- Guards a row of four wire terminals on a jack's right side; 2,000,000 a year.
- Datum: board's top, middle of the row; x outwards, y rearwards, z up; mm.
- Terminals at y ±1.905 and ±5.715: 0.4 thick, 2.6 wide along y, 13.6 high, with barbs 2.8 wide at z 2.5.
- Wires run along x, insulation 0.8 to 1.1, resting at z 10.1. The 110 tool needs 2.7 x 1.7 free round each terminal and cuts on the outer side.
- Cable: 5.5 thick, at x -6, z 5, laid in from above.
- Housing wall at y -7.75: slot 1.6 wide at x -0.9, z 8.3 to 12. The lip below is 1.1 thick, with space ahead of it down to z 7.3 and to y -10.45.
- Rear cover: window 1.6 x 2.2 at x -0.7, z 4.8 to 7, y 7.75 to 9.15.
- Wire cap: goes on from above and is held on the cable's side, at z 13.
- Loads: hammer blows; 25 N rearwards from the wires. UL 94 V-0.

Hammer blows and a 25 N tug call for a tough plastic: PC V0, moulded between two halves with two slides.

The tug leaves through a claw in front, which drops 0.8 mm behind the housing's lip. Its shank is 1.4 x 2.5 mm and sees 25 x 1.75 / 1.46 + 25 / 3.5 = 37 MPa. PC yields near 60. The inner corner has a 0.2 mm fillet, and the stress there is higher. A tenon behind, 1.4 x 2 mm, sits in the cover's window and stops the rear from lifting.

Five posts leave four slots, 0.7 mm wide, that grip the insulation. Mouths of 1.5 mm lead the wires in. Outside, a sloping ledge is the anvil for the tool's knife.

Each pocket is a cross: 2.7 x 1.7 mm for the tool's blade and 0.7 x 2.75 mm for the terminal, whose barbs press into it. Its lower mouth is flared so that it finds the terminal.

On the cable's side the base is waisted to make room for the jacket.

The part in FreeCAD (millimetres):

```python
"""Right terminal block. One row of five posts; +X is its outer side."""

import FreeCAD as App
import Part
from FreeCAD import Vector
from math import radians, tan

DRAFT = 0.5
SLOPE = tan(radians(DRAFT))
PLAY = 0.1
WIDTH = 18.2
BACK_Y = 11.3
MARK_DEPTH = 0.05
TRAY_END = 26.8
ROW_X, WAYS, POST_PITCH = 6, 4, 3.81
BLOCK_L, BLOCK_W, BLOCK_H = TRAY_END - BACK_Y - PLAY, WIDTH - 2 * ROW_X, 15.3
POST_W, POST_R, EDGE_R = 4.6, 1.2, 0.3
WIRE_W, WIRE_Z, MOUTH_W, MOUTH_H = 0.7, 10.1, 1.5, 1.8  # the slots grip insulation of 0.8 to 1.1
FUNNEL_H, FUNNEL_ANGLE = 1.5, 5
SKIRT_Z, NECK_Z, LEDGE_Z, LEDGE_TOP, RIB_Z = 5.2, 6.4, 7.2, 9.5, 8.9
BUMP_R, BUMP_H, BUMP_Z, EJECTOR_D = 1.1, 0.35, 13, 1.8
TOOL_W, TOOL_L, WAIST_X, HEEL_H = 2.7, 1.7, 2.5, 1
GROOVE_W, GROOVE_L, FLARE = 0.7, 2.75, 0.4
TENON_W, TENON_H, TENON_L, TENON_Z = 1.4, 2, 1.4, 4.9
CLAW_X, CLAW_W, CLAW_L, CLAW_TOP, CLAW_R, CLAW_BEVEL = 5.1, 1.4, 2.6, 11, 0.2, 0.3
LIP_T, LIP_Z, LIP_H = 1.1, 8.3, 0.8  # the housing's lips, behind which the claws drop
FORK_H = 13.6
WAY_Y = [(k - (WAYS - 1) / 2) * POST_PITCH for k in range(WAYS)]


def prism(points, direction):
    """A polygon, extruded."""
    return Part.Face(Part.makePolygon(points + points[:1])).extrude(direction)


def drafted_box(width, length, height):
    """A box centred on the Z axis that narrows upwards from z = 0 by the draft."""
    x, y, inset = width / 2, length / 2, height * SLOPE
    wedge = Part.makeWedge(-x, 0, -y, inset - y, inset - x, x, height, y, y - inset, x - inset)
    return wedge.rotated(Vector(0, 0, 0), Vector(1, 0, 0), 90)


def rectangle(width, length, z):
    """A rectangular wire centred on the Z axis."""
    x, y = width / 2, length / 2
    return Part.makePolygon([Vector(-x, -y, z), Vector(x, -y, z), Vector(x, y, z), Vector(-x, y, z), Vector(-x, -y, z)])


def claw():
    """The hook on a block's front end, which leads a pull on the wires into the housing's back wall."""
    catch, under, low = LIP_T + 1.5 * PLAY, LIP_Z + CLAW_R, LIP_Z - LIP_H
    x, front = CLAW_X - ROW_X - CLAW_W / 2, -BLOCK_L / 2
    outline = [(0, under), (0, CLAW_TOP), (-CLAW_L, CLAW_TOP), (-CLAW_L, low), (-catch, low), (-catch, under)]
    hook = prism([Vector(x, front + y, z) for y, z in outline], Vector(CLAW_W, 0, 0))

    def edges_at(y):
        return [e for e in hook.Edges if e.BoundBox.XLength > 0.1 and abs(e.CenterOfMass.y - y) < 0.01]

    hook = hook.makeFillet(CLAW_R, edges_at(front - catch))
    return hook.makeChamfer(CLAW_BEVEL, edges_at(front - CLAW_L))


def pockets():
    """A block's cross-shaped pockets: room for the punch-down tool, and grooves with flared mouths that take the forks' barbs."""
    ease = 2 * (BLOCK_H - FUNNEL_H) * SLOPE
    room = drafted_box(TOOL_W + ease, TOOL_L + ease, BLOCK_H - FUNNEL_H)
    groove = drafted_box(GROOVE_W, GROOVE_L, FORK_H + PLAY)
    flare = prism(
        [
            Vector(-GROOVE_W / 2 - FLARE, GROOVE_L / 2, 0),
            Vector(GROOVE_W / 2 + FLARE, GROOVE_L / 2, 0),
            Vector(0, GROOVE_L / 2, 2 * HEEL_H),
        ],
        Vector(0, -GROOVE_L, 0),
    )
    parts = [shape.translated(Vector(0, y, 0)) for y in WAY_Y for shape in (room, groove, flare)]
    return parts[0].multiFuse(parts[1:])


def funnel():
    """The mouth that leads the punch-down tool into one of a block's pockets."""
    spread = 2 * FUNNEL_H * tan(radians(FUNNEL_ANGLE))
    return Part.makeLoft(
        [rectangle(TOOL_W, TOOL_L, BLOCK_H - FUNNEL_H), rectangle(TOOL_W + spread, TOOL_L + spread, BLOCK_H)],
        True,
        True,
    )


side, post = BLOCK_W / 2, POST_W / 2

# Posts, with a flared wire slot between each two
posts = Part.makeBox(POST_W, BLOCK_L, BLOCK_H - WIRE_Z, Vector(-post, -BLOCK_L / 2, WIRE_Z))
posts = posts.makeFillet(
    POST_R, [e for e in posts.Edges if e.BoundBox.YLength > 1 and e.CenterOfMass.z > BLOCK_H - 0.01]
)
throat = BLOCK_H - MOUTH_H * (1 - WIRE_W / MOUTH_W)
slots = []
for y in WAY_Y:
    outline = [
        (y - WIRE_W / 2, WIRE_Z), (y + WIRE_W / 2, WIRE_Z), (y + WIRE_W / 2, throat),
        (y + MOUTH_W / 2, BLOCK_H), (y - MOUTH_W / 2, BLOCK_H), (y - WIRE_W / 2, throat),
    ]
    slots.append(prism([Vector(-side, u, v) for u, v in outline], Vector(BLOCK_W, 0, 0)))
posts = posts.cut(slots)
posts = posts.makeFillet(EDGE_R, [e for e in posts.Edges if e.CenterOfMass.z > WIRE_Z + 0.01])

# Base: skirt, neck and cutting ledge outside; rib and heel inside
outline = [
    (-side, 0), (side, 0), (side, SKIRT_Z), (post, NECK_Z), (post, LEDGE_Z), (side, LEDGE_Z), (side, LEDGE_TOP),
    (post, WIRE_Z), (-post, WIRE_Z), (-side, LEDGE_TOP), (-side, RIB_Z), (-WAIST_X, RIB_Z - side + WAIST_X),
    (-WAIST_X, HEEL_H), (-side, HEEL_H),
]
base = prism([Vector(x, BLOCK_L / 2, z) for x, z in outline], Vector(0, -BLOCK_L, 0))
block = base.fuse(posts).removeSplitter()

# A tenon holds the block down at the rear, and a claw ties it to the housing in front
tenon = Part.makeBox(TENON_W, BLOCK_L / 2 + TENON_L, TENON_H, Vector(-TENON_W, 0, TENON_Z))
block = block.fuse(tenon).fuse(claw()).removeSplitter().cut(pockets())
for y in WAY_Y:
    block = block.cut(funnel().translated(Vector(0, y, 0)))
block = block.removeSplitter()

# Bumps for a wire cap on the inner face, ejector marks on the outer
slab = Part.makeBox(
    BUMP_R, BLOCK_L, 2 * BUMP_R, Vector(EDGE_R - post - BUMP_R, -BLOCK_L / 2, BUMP_Z - BUMP_R)
)
bumps = [
    Part.makeSphere(BUMP_R, Vector(BUMP_R - BUMP_H - post, (k - WAYS / 2) * POST_PITCH, BUMP_Z)).common(slab)
    for k in range(WAYS + 1)
]
marks = [
    Part.makeCylinder(EJECTOR_D / 2, MARK_DEPTH, Vector(post - MARK_DEPTH, y, BUMP_Z), Vector(1, 0, 0))
    for y in (-POST_PITCH, POST_PITCH)
]
result = block.multiFuse(bumps).removeSplitter().cut(marks).removeSplitter()
Part.show(result)
```
